Under an arcade lever's pivot, one piece on the shaft must work four microswitches and meet the stop. Heights are below the pivot's centre.

The shaft is 6.4 mm; a clip holds your part from beneath at 26.1 mm. A spring, 11 mm outside, stands on it at 18 mm and pushes with 10 N. Inside the spring an acetal sleeve, 8.8 mm across, ends at 19 mm and slides 2 mm further down.

The switch pins stand 7.8 mm from the axis, at 13.4 to 17.6 mm. They trip at 1.2 mm and bottom at 2.6 mm. The stop is an acetal plate from 20.65 to 23.15 mm with a square window, 17.9 mm wide at the top, its sides sloping out by 8 degrees and its corners rounded to 6 mm. The lever must stop at 8 degrees with up to 225 N on the window. 50,000 a year.

Two diameters do the two jobs. A 15 mm drum faces the switch pins with a 0.3 mm gap; at 8 degrees it presses them about 2.2 mm, well past the trip point and short of the bottom. Below it a 12 mm neck reaches the window's side at 8 degrees and lies flat along its slope.

The neck touches the window between about 21.7 and 24.2 mm along the shaft. The part is solid there, from its 6.5 mm bore out to the neck, so the 225 N passes straight into the shaft.

The top is a cup, 11.5 mm across at its floor, that keeps the spring centred. A 9.1 mm well in that floor runs down to 21 mm and takes the sleeve's full slide.

It is moulded in nylon, which runs well against the acetal sleeve and stop. One core forms cup, well and bore, so they stay concentric; the gate is at the rim.

CAD program (FreeCAD, mm):

```python
"""Actuator."""

import FreeCAD as App
import Part
from FreeCAD import Vector

ROCK_Z = -6.5
BORE = 6.5
CLIP_Z = -26
CLIP_T = 0.7
GROOVE_W = 0.8
SEAT_T = 1.5
SEAT_L = 12.5
SLEEVE_D = 8.8
SEAT_TRAVEL = 2
ACTUATOR_D, NECK_D = 15, 12
SPRING_D = 11
SPRING_L = 10
SPRING_Z = ROCK_Z - SEAT_T - SPRING_L


def circle_at(shape, radius, z):
    """Picks the circular edge of that radius at that height."""
    return [
        e for e in shape.Edges
        if isinstance(e.Curve, Part.Circle)
        and abs(e.Curve.Radius - radius) < 0.01
        and abs(e.Curve.Center.z - z) < 0.01
    ]


rim, shoulder, end = SPRING_Z + 6.5, SPRING_Z - 1.8, CLIP_Z - GROOVE_W + CLIP_T
r, neck, cup = ACTUATOR_D / 2, NECK_D / 2, SPRING_D / 2 + 0.25
well, floor = SLEEVE_D / 2 + 0.15, ROCK_Z - SEAT_L - SEAT_TRAVEL  # takes the end of the seat's sleeve
profile = [
    (cup + 0.1, rim), (r + 0.04, rim), (r - 0.04, shoulder), (neck, shoulder), (neck - 0.06, end),
    (BORE / 2, end), (BORE / 2, floor), (well - 0.05, floor), (well, SPRING_Z), (cup, SPRING_Z),
]
points = [Vector(x, 0, z) for x, z in profile]
face = Part.Face(Part.makePolygon(points + points[:1]))
actuator = face.revolve(Vector(0, 0, 0), Vector(0, 0, 1), 360)
actuator = actuator.makeFillet(0.4, circle_at(actuator, neck, shoulder))
actuator = actuator.makeFillet(0.2, circle_at(actuator, cup, SPRING_Z))

result = actuator
Part.show(result)
```
